Design the inner arm of a small scissor lift's frame. It crosses an outer arm at its middle, meets another at one end, and carries a slider at the other. Datum: the middle pivot's axis and the face that rubs on the outer arms, positive towards the wall.

- M3 pivot screws at 0 and +35 mm along the arm. Their nuts or heads bear on the far face, at −3.6 mm, and rub there.
- Slider axis at −35 mm. An ST3.9 × 13 tapping screw clamps a steel sleeve of 5.9 mm diameter whose inner end is at +6.6 mm. The screw reaches 10 mm beyond that end.
- The tray's wall stands at +6.9 mm and may guide the arm.
- When shut, the round end of an outer arm, 3.5 mm in radius, comes within 7.4 mm of the slider's axis, centre to centre.
- Worst load: 1,030 N mm of bending at the middle pivot, if one slider alone meets its stop.
- Dry, 15 to 30 °C. Four a year.

Bending at the middle pivot sets the section. An arm 7 mm wide and 3.6 mm thick keeps about 26 mm³ of section modulus beside its 3.3 mm hole, so 1,030 N mm gives 39 MPa. Solid PLA gives roughly 50 MPa along its layers, so the arm is printed flat. That margin is thin, the slider's sideways offset eats into it, and it is to be tested.

Lying flat, the pivot holes stand upright and print round, and they run directly on the M3 screws. Edges have 0.3 mm chamfers.

The slider sits 6.6 mm off the rubbing face. A boss printed on the arm makes up that distance, which saves a loose spacer. Its 7 mm diameter passes the outer arm's end with 0.4 mm to spare, and its end stands 0.3 mm from the wall, which guides it. A 3.4 mm core hole runs through boss and arm, so the tapping screw bites over 10 mm.

The model, in build123d:

```python
"""Link. An inner link, with the boss that carries its slider out to the wall.

The origin is on the middle pivot's axis, in the far face, and z points to the wall. The rubbing face, the brief's
datum, is at z = 3.6.
"""

from build123d import *

DEPTH = 75
WALL = 4
LEAD_IN = 0.3
PITCH = 35
LINK_W = 7
LINK_T = 3.6
PIVOT_HOLE_D = 3.3  # runs on M3
SIDE_GAP = 3.3  # from the wall to the outer link: room for a nut and its screw's tip
RUNNING_GAP = 0.3
CORE_HOLE_D = 3.4  # through boss and link; the screw cuts its thread in it over 10 mm
INSIDE_Y = DEPTH / 2 - WALL
OUTER_Y = INSIDE_Y - SIDE_GAP  # outer face of the outer links
RUB_Y = OUTER_Y - LINK_T  # where the outer and the inner links lie face to face
INNER_Y = RUB_Y - LINK_T  # inner face of the inner links
SLEEVE_Y = INSIDE_Y - RUNNING_GAP  # end of the inner links' bosses, which the walls guide
ON_BED = (Align.CENTER, Align.CENTER, Align.MIN)

with BuildPart() as link:
    with BuildSketch():
        SlotCenterToCenter(2 * PITCH, LINK_W)
        with Locations((0, 0), (PITCH, 0)):
            Circle(PIVOT_HOLE_D / 2, mode=Mode.SUBTRACT)
    extrude(amount=LINK_T)
    chamfer(link.faces().filter_by(Plane.XY).edges(), LEAD_IN)

    # Boss with the core hole for the slider screw
    boss_top = SLEEVE_Y - INNER_Y
    with Locations((-PITCH, 0, LEAD_IN)):
        Cylinder(LINK_W / 2, boss_top - LEAD_IN, align=ON_BED)
    with Locations((-PITCH, 0, boss_top)):
        Hole(CORE_HOLE_D / 2)
    chamfer(link.faces().sort_by(Axis.Z)[-1].edges(), LEAD_IN)

result = link.part
```
